This shaft turns at 71 rpm to drive the right rear wheel of a pool robot forward, through a pinion and gear, and is held still in reverse, with at most 2 N m either way; 10,000 are needed a year. From the middle of the gearbox, two one-way bearings of 8 mm bore sit at 6 to 15 and 20.5 to 29.5 mm and must grip it, a rubber lip seal runs at 31 to 38 mm, and a plastic pinion sits at 122 to 150 mm, held by an M4 screw, its bore having two flats 3.14 mm from the axis at the inner end and 2.85 mm at the outer. The shaft can enter only from the far side, outer end first, through an 8.03 mm bore and the first bearing, and the second bearing is then pushed on over its outer end; beyond the seal it lies in chlorinated water.

Two needs pull against each other: a tight fit in the bearings, and a shank that slides freely through them on assembly. So the shaft has two diameters. The inner part is 8.015 mm, a press fit in both bearings that still passes the 8.03 mm bore. Everything outside it is 7.94 mm and slides through, with room for a thin hard chrome layer against wear by the seal.

Stainless 316 stands the pool water. The shaft is 144 mm long, turned, milled and ground. A groove at 29.7 mm takes a circlip against the outer bearing.

Two flats start at 121 mm and taper by 0.6°, to match the pinion along its length. Taken as a 6.2 mm round where they begin, the shaft sees 16 × 2,000 / (π × 6.2³) = 43 MPa, a modest stress for 316. The flats run out at 12° and the tip has a cone down to 6.5 mm, to lead the seal's lip on. But the lip also slides along the four long edges of the flats, and sharp ones could cut it, so they are rounded to 0.2 mm. They are then polished, which also takes the sharpness off the short edges at the cone and the run-outs. The rounding takes less than 0.1 mm off each side of a flat, so the pinion keeps its seat. The end is tapped M4, 9 mm deep.

The part in build123d (millimetres):

```python
"""Steering shaft. The right shaft: the freewheel in the clutch hub drives it forward, and the backstop in the gear case holds it when the motor reverses."""

import math
from build123d import *

WORM_WHEEL_W = 8
CLUTCH_W = 9
CLUTCH_X = 6
SHAFT_D = 8
SHAFT_X = 150
CROSS_PIN_X = -6
CROSS_PIN_D = 3
CROSS_PIN_FIT = 0.02
BEARING_FIT = 0.005
SHANK_D = 7.94  # the steering shaft outside its circlip, which slides through the one-way bearings with its chrome on
SHAFT_FLAT, FLAT_L, FLAT_TAPER = 3.1, 29, 0.6  # two flats at the outer end taper as the pinion's bore does, and so bear all along
FLAT_EDGE_R = 0.2  # on the flats' long edges, along which the seal's lip slides; all edges of the flats are then polished
SHAFT_TAP = (9, 12)  # depth of the M4 thread in the outer end, and of its hole
SEAL_LEAD, RUN_OUT, CLUTCH_FIT = (6.5, 2), 12, 0.015  # tip and length of the cone, and the flats' run-out angle, that lead a seal on (DIN 3760); n6 in the one-way bearings
SEAT_X = 20.5
SEAT_W = 7
CIRCLIP_X, CIRCLIP_GROOVE = {-1: SEAT_X + SEAT_W + 0.2, 1: SEAT_X + CLUTCH_W + 0.2}, (7.6, 0.9)  # on each side, for DIN 471 8 x 0.8
SIDES = (Rot(0, 0, 0), Rot(0, 0, 180))


def tan(angle):
    return math.tan(math.radians(angle))


def rod(d, z0, z1, x=0, y=0, draft=0):
    """A boss or a pin, d across at z0, that narrows toward z1."""
    plane, h = Plane((x, y, z0), x_dir=(1, 0, 0), z_dir=(0, 0, z1 - z0)), abs(z1 - z0)
    return Solid.make_cone(d / 2, d / 2 - h * tan(draft), h, plane) if draft else Solid.make_cylinder(d / 2, h, plane)


def path(*points):
    """A closed outline of lines; a pair of points in a list is an arc through the first to the second."""
    edges, here = [], points[0]
    for p in (*points[1:], points[0]):
        end = p[1] if isinstance(p, list) else p
        if math.dist(here, end) > 1e-7:
            edges.append(Edge.make_three_point_arc(here, *p) if isinstance(p, list) else Edge.make_line(here, end))
        here = end
    return Wire(edges)


def prism(outline, z0, z1):
    return Solid.extrude(Face(Pos(0, 0, z0) * outline), (0, 0, z1 - z0))


def flat_at(x):
    """How far a shaft's flats lie from its axis."""
    return SHAFT_FLAT - (x - SHAFT_X + FLAT_L) * tan(FLAT_TAPER)


SHAFTS = {-1: (SHAFT_D + BEARING_FIT, SHAFT_D + BEARING_FIT, -WORM_WHEEL_W / 2), 1: (SHAFT_D + CLUTCH_FIT, SHANK_D, CLUTCH_X)}
side = 1

(d, shank, start), (groove_d, groove_w), (tip, cone), shoulder, past = SHAFTS[side], CIRCLIP_GROOVE, SEAL_LEAD, SHAFT_X - FLAT_L, SHAFT_X + 1
flat = Plane.XZ * prism(path((SHAFT_FLAT, shoulder), (flat_at(past), past), (SHAFT_FLAT + 2, past), (SHAFT_FLAT + 2, shoulder - 2 / tan(RUN_OUT))), -d, d)
with BuildPart() as shaft:
    with BuildSketch(Plane.XZ):
        Polygon((0, start), (d / 2 - 0.5, start), (d / 2, start + 0.5), (d / 2, CIRCLIP_X[side]), (shank / 2, CIRCLIP_X[side] + groove_w), (shank / 2, SHAFT_X - cone), (tip / 2, SHAFT_X), (0, SHAFT_X), align=None)
    revolve(axis=Axis.Z)
    add([turn * flat for turn in SIDES], mode=Mode.SUBTRACT)
    fillet([e for e in shaft.edges() if e.length > FLAT_L / 2 and e.center().Z > shoulder], FLAT_EDGE_R)
    add([rod(4, SHAFT_X, SHAFT_X - SHAFT_TAP[0]), rod(3.3, SHAFT_X, SHAFT_X - SHAFT_TAP[1])], mode=Mode.SUBTRACT)
    add(rod(d + 1, CIRCLIP_X[side], CIRCLIP_X[side] + groove_w) - rod(groove_d, start, SHAFT_X), mode=Mode.SUBTRACT)
    if side < 0:
        with Locations(Plane.XZ * Pos(0, -CROSS_PIN_X)):
            Cylinder((CROSS_PIN_D - CROSS_PIN_FIT) / 2, 2 * d, mode=Mode.SUBTRACT)

result = shaft.part
```
